- Fixes the servo of a robot's left antenna inside the head shell.
- Datum: the servo's output axis as z, with z 0 on its horn's outer face; y along the case.
- Servo: case 20 wide, y -24.5 to 9.5, front face at z -3, holes at x ±8, y 7.5 and -22.5 for 2 mm screws. The horn is 16 across; a 16 mm flange turns on it from z 0 upward.
- Shell: two bosses with faces centred at (29.5, -16.4, -9.7) and (29.5, 4.5, -7.5). Their common plane is tilted 24.7° to the servo's face. 2.6 mm screws enter from the servo's side.
- Stall torque 0.21 N m, reversing quickly.
- Hidden, indoors; 10,000 a year.

Two flat faces at 24.7° to each other ask for a plate with a fold. It is moulded in PC-ABS, 2 mm thick in each wing, and each wing lies flat on what it holds.

The servo's wing ends at z -1, which leaves 1 mm under the turning flange. A cut of 8.4 mm radius clears the horn. The wing is L-shaped and uses three of the four case holes, enough to fix the servo in every direction.

The other wing spans both bosses, 21 mm apart, so the stall torque puts about 0.21 / 0.021 = 10 N on each. The mould opens along the servo's axis, but the boss screws lie at a slant to it. Their holes are therefore slots of about 4.1 x 3.2 mm, which pass the screw and need no slide.

A plain fold can't be moulded that way. The bosses' plane also slopes along y, by 0.1 mm per mm, while the fold runs straight along y. At both ends of a plain fold the wings would therefore part: a wedge up to 0.3 mm high and 0.6 mm deep would stay open between them and lock the part in the mould, and the joint would thin to about 1.4 mm. A solid bar along the fold, 2 mm wide and 3 mm high, fills both wedges and keeps the joint 2 mm thick. It stands 0.5 mm proud of the servo's wing on both faces, 1 mm beside the case and 3 mm outside the turning flange.

The model, in CadQuery:

```python
"""Left holder. A folded plate, in the servo's frame: one wing on the servo's front, one on two bosses of the rear shell."""

import math
import cadquery as cq

PLATE = 2  # inner mouldings
CLEAR = {2: 2.3, 2.5: 2.8, 2.6: 2.9, 3: 3.4}
SERVO_WIDE = 20
SERVO_LONG = 34
SERVO_NOSE = 9.5
HORN_D = 16
HORN_HIGH = 3
SERVO_HOLES = [(s * 8, y) for y in (7.5, -22.5) for s in (-1, 1)]  # 16 x 30
HUB_AT = (55.4, 38, 73.7)
HUB_SPLAY = 24
HUB_LIFT = 6
COUPLING_REACH = 13
HOLDER_FOLD, HOLDER_SCREWS = 12, [(20, 55), (20, 76)]


def tan(degrees):
    return math.tan(math.radians(degrees))


def slab(at, long, size, r=0.0):
    """A rectangle with round corners, drawn out along z."""
    body = cq.Workplane("XY", origin=at).rect(*size).extrude(long)
    return body.edges("|Z").fillet(r) if r else body


def hub_plane(side):
    """The underside of an antenna's hub in the head, z along its axis; side -1 is the robot's right."""
    lift, splay = math.radians(HUB_LIFT), math.radians(side * HUB_SPLAY)
    axis = cq.Vector(math.sin(splay) * math.cos(lift), math.cos(splay) * math.cos(lift), math.sin(lift))
    return cq.Plane((side * HUB_AT[0], *HUB_AT[1:]), cq.Vector(0, 0, 1).cross(axis), axis)


def holder_seat(side):
    """How far back the flange of an antenna servo's holder lies."""
    return hub_plane(side).toWorldCoords((side * HOLDER_FOLD, -SERVO_LONG / 4, -COUPLING_REACH - HORN_HIGH + PLATE)).y


def antenna_servo_plane(side):
    hub = hub_plane(side)
    return cq.Plane(hub.toWorldCoords((0, 0, -COUPLING_REACH)), hub.xDir, hub.zDir)


def holder_holes(side):
    """The three holes of the servo's case that its holder uses."""
    return [(x, y) for x, y in SERVO_HOLES if y < 0 or x * side > 0]


servo, seat = antenna_servo_plane(1), holder_seat(1)
low, high = SERVO_NOSE - SERVO_LONG - 1.5, SERVO_NOSE + 1.5
flange = cq.Workplane(obj=servo.toLocalCoords(cq.Solid.makeBox(60, PLATE, 80, cq.Vector(0, seat - PLATE, 30))))
screws = [servo.toLocalCoords(cq.Vector(x, seat - PLATE / 2, z)) for x, z in HOLDER_SCREWS]

# corners of the front wing (x, y, radius)
corners = [
    (-11, low, 2),
    (HOLDER_FOLD + 1, low, 0.2),
    (HOLDER_FOLD + 1, high, 0.2),
    (4.5, high, 2),
    (4.5, -SERVO_NOSE, 0.5),
    (-11, -SERVO_NOSE, 2),
]
holder = (
    cq.Workplane("XY", origin=(0, 0, -HORN_HIGH))
    .polyline([(x, y) for x, y, _ in corners])
    .close()
    .extrude(PLATE)
)
for x, y, r in corners:
    holder = holder.edges(cq.selectors.NearestToPointSelector((x, y, -HORN_HIGH + PLATE / 2))).fillet(r)
holder = (
    holder.pushPoints([(0, 0)])
    .circle(HORN_D / 2 + 0.4)
    .cutBlind(PLATE)
    .pushPoints(holder_holes(1))
    .circle(CLEAR[2] / 2)
    .cutBlind(PLATE)
)

start, end = SERVO_WIDE / 2 + 1, max(p.x for p in screws) + 5
middle = (low + high) / 2
fold = slab((start, middle, -HORN_HIGH - 0.5), PLATE + 1, (2 * (HOLDER_FOLD + 1 - start), high - low + 2))  # a bar that fills the wedges between the wings; the outline trims it
outline = slab(((start + end) / 2, middle, -20), 30, (end - start, high - low), 1)
holder = holder.union(outline.intersect(flange.union(fold)))
for p in screws:
    holder = holder.cut(slab((p.x, p.y, -20), 30, (CLEAR[2.6] + PLATE * tan(HUB_SPLAY) + 0.3, CLEAR[2.6] + 0.3), 1.5))

result = holder
```
